Rollers enter a bearing's outer ring through a radial hole, and this piece must close it without a bump in the track. Distances are from the ring's axis. The hole is 6 mm across and runs from 25 mm to the outside at 35 mm, with a 90 degree countersink that starts at 34 mm. The 4 mm rollers run at 25 mm radius, crossed at 45 degrees, and the worst presses with about 600 N. A 3 mm pin, parallel to the ring's axis, crosses the hole at 31.5 mm. Nothing may stand above the 35 mm radius, which is a pilot. The piece must go in at one exact angle and come out again for repair. It works in grease; 3,000 are needed each year, each fitted to its own ring.

The plug is part of the track, so it is 100Cr6 like any raceway, turned, hardened, and finish-ground while pinned in its ring. Its inner end carries the same 90 degree vee and 1.1 mm relief as the ring around it.

The shank is 5.995 mm, which leaves 0.005 mm of play. A conical head, 7 mm across, stops in the countersink and fixes the depth. Its end is flat: 0.2 mm below the pilot in the middle, but only 0.03 mm beside the slot's ends, so the head may sit no more than that too high.

The pin goes through a 3 mm ground hole and sets the angle, but it fits as well with the plug half a turn over, where the vee that was ground in place no longer meets the track. Slot and thread look the same either way, so a dot, 0.5 mm across and 0.1 mm deep, is engraved in the head before that grinding. It lies beside the slot and must face the side from which the pin goes in, for the grinding and at every later fitting. A roller at 45 degrees pushes the plug outward with 600 × 0.707 = 424 N. The pin carries that in two sections of 7.1 mm², at 30 MPa. A slot 1 mm wide and 0.4 mm deep lets a blade turn the plug level before the pin goes in. An M2 thread in the head takes a puller once the pin is out; it opens into the pin's hole.

The part in build123d (millimetres):

```python
"""Loading plug. Lies along x; the origin is the centre of the roller circle."""

import math
from build123d import *

EDGE_BREAK = 0.1
DRILL_POINT = 118
M2, M2_PITCH = 2, 0.4
PIN_D = 3
PIN_PCD = 63
OUTER_D = 70
OUTER_BORE = 50
ROLLER_PCD = 50
ROLLER_D = 4
RACE_HALF = ROLLER_D / math.sqrt(2)  # half the diagonal of the square raceway: no play, and rollers 0.002 over size preload it
RELIEF_W = 1.1  # wheel run-out and grease channel at the root of each vee
PLUG_D = 6
PLUG_PLAY = 0.005
PLUG_SUNK = 0.2
PLUG_SEAT_PCD, PLUG_HEAD_D = 68, 7  # its head stops in a countersink, which begins on this circle
PLUG_SLOT_W, PLUG_SLOT_DEPTH = 1, 0.4  # a blade clocks it
PLUG_MARK_D, PLUG_MARK_DEPTH, PLUG_MARK_OFFSET = 0.5, 0.1, 2.25  # a dot on the side from which the pin goes in: the plug also fits half a turn over
PULLER_DEPTH, PULLER_DRILL_DEPTH = 2, 2.8  # M2, to carry it and to draw it


def half_section(*corners):
    """Sketch of a turned piece, from (diameter, height) corners."""
    with BuildSketch(Plane.XZ) as sketch:
        with BuildLine():
            Polyline(*[(d / 2, z) for d, z in corners], close=True)
        make_face()
    return sketch.sketch


def point_length(d):
    return d / 2 / math.tan(math.radians(DRILL_POINT / 2))


def stepped_hole(d, depth, core, drill_depth):
    """Cutter for a blind hole down from z = 0 that is drilled to the core's size, then tapped or reamed to d."""
    with BuildPart() as hole:
        revolve(half_section((0, 0), (d, 0), (d, -depth), (core, -depth), (core, -drill_depth),
                             (0, -drill_depth - point_length(core))), Axis.Z)
    return hole.part


def tapped_hole(d, pitch, thread_depth, drill_depth):
    return stepped_hole(d, thread_depth, d - pitch, drill_depth)


def raceway(face_d, z, side):
    """Corners of a 90 degree raceway with its relief, from below to above; side is 1 in the outer ring, -1 in the inner."""
    root_d = ROLLER_PCD + side * 2 * RACE_HALF
    relief_d, mouth = root_d - side * RELIEF_W, abs(root_d - face_d) / 2
    return [(face_d, z - mouth), (relief_d, z - RELIEF_W / 2), (root_d, z - RELIEF_W / 2),
            (root_d, z + RELIEF_W / 2), (relief_d, z + RELIEF_W / 2), (face_d, z + mouth)]


tip, seat, end, shank = OUTER_BORE / 2, PLUG_SEAT_PCD / 2, OUTER_D / 2 - PLUG_SUNK, (PLUG_D - PLUG_PLAY) / 2
with BuildPart() as plug:
    with BuildSketch():
        Polygon((tip, 0), (end, 0), (end, PLUG_HEAD_D / 2), (seat + (PLUG_HEAD_D - PLUG_D) / 2, PLUG_HEAD_D / 2),
                (seat - PLUG_PLAY / 2, shank), (tip + EDGE_BREAK, shank), (tip, shank - EDGE_BREAK), align=None)
    revolve(axis=Axis.X)
    revolve(half_section((0, -PLUG_D), (OUTER_BORE, -PLUG_D), *raceway(OUTER_BORE, 0, 1), (OUTER_BORE, PLUG_D), (0, PLUG_D)), Axis.Z, mode=Mode.SUBTRACT)
    with Locations((PIN_PCD / 2, 0, 0)):
        Hole(PIN_D / 2)  # ground to size: the m6 pin has no play in it
    with Locations(Plane.YZ.offset(end)):
        add(tapped_hole(M2, M2_PITCH, PULLER_DEPTH, PULLER_DRILL_DEPTH), mode=Mode.SUBTRACT)
        Box(2 * PLUG_HEAD_D, PLUG_SLOT_W, 2 * PLUG_SLOT_DEPTH, mode=Mode.SUBTRACT)
    with Locations((end, 0, PLUG_MARK_OFFSET)):
        Cylinder(PLUG_MARK_D / 2, 2 * PLUG_MARK_DEPTH, rotation=(0, 90, 0), mode=Mode.SUBTRACT)

result = plug.part
```
